A lamp window for the nose of a toy quadcopter, on the left. It spreads the light of one white LED and carries the LED's board.

Datum: ground under the middle of the window; x along it, y up, z outward; mm. The opening in the 1 mm wall has its sill at y 19.4, where it is 10.2 wide with 1 mm corners, and widens to 11.5 at the top. It is open upward at y 24, where a roof closes it later. The wall's skin is nearly flat, about 0.3 behind z 0, and leans out some 7 degrees toward the top.

Behind the wall stand two ribs, x ±4.7 to 5.7, with faces at z −3.5 and ledges at y 18.4. The board is 9 x 4.4, centred at y 21.6, with its front at z −3.4.

It should go in from above, without screws. 200,000 a year.

The lens must drop in from above and then be held on every side by what is already there. I mould it in white polycarbonate, which passes and scatters the light and stands knocks on the nose.

The pane fills the opening with 0.1 mm of play and lies flush with the skin. Behind the wall it grows a flange 0.9 mm wider than the opening and about 1.1 mm thick, so it cannot be pushed out forward.

Two feet, at x ±4 to 5.7, run back to z −3.4. They do two jobs: they meet the ribs with 0.1 mm of play, which stops the lens going inward, and they give the lamp board a ledge of 0.5 mm at each end to be glued to. The board ends at x ±4.5, so it passes between the ribs.

The top ends at y 23.9, just under the roof that closes it in.

The part in CadQuery (millimetres):

```python
"""Left lens."""

import math
import cadquery as cq

WALL = 1.0
SIDES = (1, -1)
BELLY = 3.3
SEAM = 24
HALF_WIDTH, NOSE, TAIL = 33, -71.8, 70.5
OUTLINE = [(0, NOSE), (4.5, -71.2), (10, -69.8), (17, -68.4), (23, -66.9), (27.3, -64.4), (30.6, -60.2), (32.3, -54), (HALF_WIDTH, -42), (32.6, -30), (31.4, -18),
           (30.2, -7), (29.9, 1), (30.5, 10), (31.9, 22), (32.8, 35), (HALF_WIDTH, 46), (32.2, 56), (29.7, 62.2), (25.3, 66.1), (18, 68.7), (9, 70.1), (0, TAIL)]
HULL_ROWS = [(BELLY, 29, -67.8, 63), (9, 30.2, -69.4, 66.4), (15, 31.3, -70.5, 68.6), (SEAM, 32.8, -71.6, 70.3)]  # z, half width, nose, tail
FRONT_LAMP = ((17.3, -68.1), 14, 5.9, 19.4)
LENS_FLANGE = 0.9
LENS_PLAY = 0.1
LAMP_SETBACK = 3.4
LENS_SEAT = (4, 5.7)


def outline(z, half_width, nose, tail, side=1):
    """One side of the waisted plan, from nose to tail."""
    points = [cq.Vector(side * x * half_width / HALF_WIDTH, y * (nose / NOSE if y < 0 else tail / TAIL), z) for x, y in OUTLINE]
    steps = [0]
    for a, b in zip(OUTLINE, OUTLINE[1:]):
        steps.append(steps[-1] + math.dist(a, b))
    return cq.Edge.makeSpline(points, tangents=[cq.Vector(side, 0, 0), cq.Vector(-side, 0, 0)], parameters=steps, scale=False)


def plan(z, half_width, nose, tail, inset=0.0):
    return cq.Wire.assembleEdges([outline(z, half_width - inset, nose + inset, tail - inset, side) for side in SIDES])


def hull(inset=0.0):
    """The chassis before its recesses, or what lies so far inside it."""
    (z0, *low), (z1, *high) = HULL_ROWS[-2:]
    rows = [*HULL_ROWS[:-1], (z1 + 2, *(b + 2 * (b - a) / (z1 - z0) for a, b in zip(low, high)))]
    return cq.Solid.makeLoft([plan(*row, inset) for row in rows])


def lamp_frame(lamp):
    """x runs along the lamp's window, y up, and z out of it."""
    (x, y), facing, _, _ = lamp
    return cq.Location((x, y, 0), (0, 0, 1), facing) * cq.Location((0, 0, 0), (1, 0, 0), 90)


def lamp_window(lamp, more, top):
    """The lamp's window in its own frame, cut off level at the top."""
    _, _, half, sill = lamp
    bottom = sill - more
    foot = half + more - 0.8
    head = foot + 0.8 * (top - bottom) / (SEAM + 1 - bottom)
    return (
        cq.Workplane("XY", origin=(0, 0, 1))
        .polyline([(-foot, bottom), (foot, bottom), (head, top), (-head, top)])
        .close()
        .extrude(-4.2 - half / 8)
        .edges("|Z and <Y")
        .fillet(1 + more)
    )


def lens(lamp):
    top, home = SEAM - LENS_PLAY, lamp_frame(lamp).inverse

    def hull_at_home(inset=0.0):
        return cq.Workplane(obj=hull(inset).moved(home))

    pane = lamp_window(lamp, -LENS_PLAY, top).intersect(hull_at_home())
    flange = lamp_window(lamp, LENS_FLANGE, top).intersect(hull_at_home(WALL + 0.03))

    # they carry the lamp board and bear on the chassis's ribs
    x0, x1 = LENS_SEAT
    y0, y1 = lamp[3] + 0.3, top - 0.3
    seats = (
        cq.Workplane("XY", origin=(0, 0, -LAMP_SETBACK))
        .pushPoints([(side * (x0 + x1) / 2, (y0 + y1) / 2) for side in SIDES])
        .rect(x1 - x0, y1 - y0)
        .extrude(LAMP_SETBACK - 1.7 * WALL)
    )
    return pane.union(flange).cut(hull_at_home(2.1 * WALL)).union(seats)


result = lens(FRONT_LAMP)
```
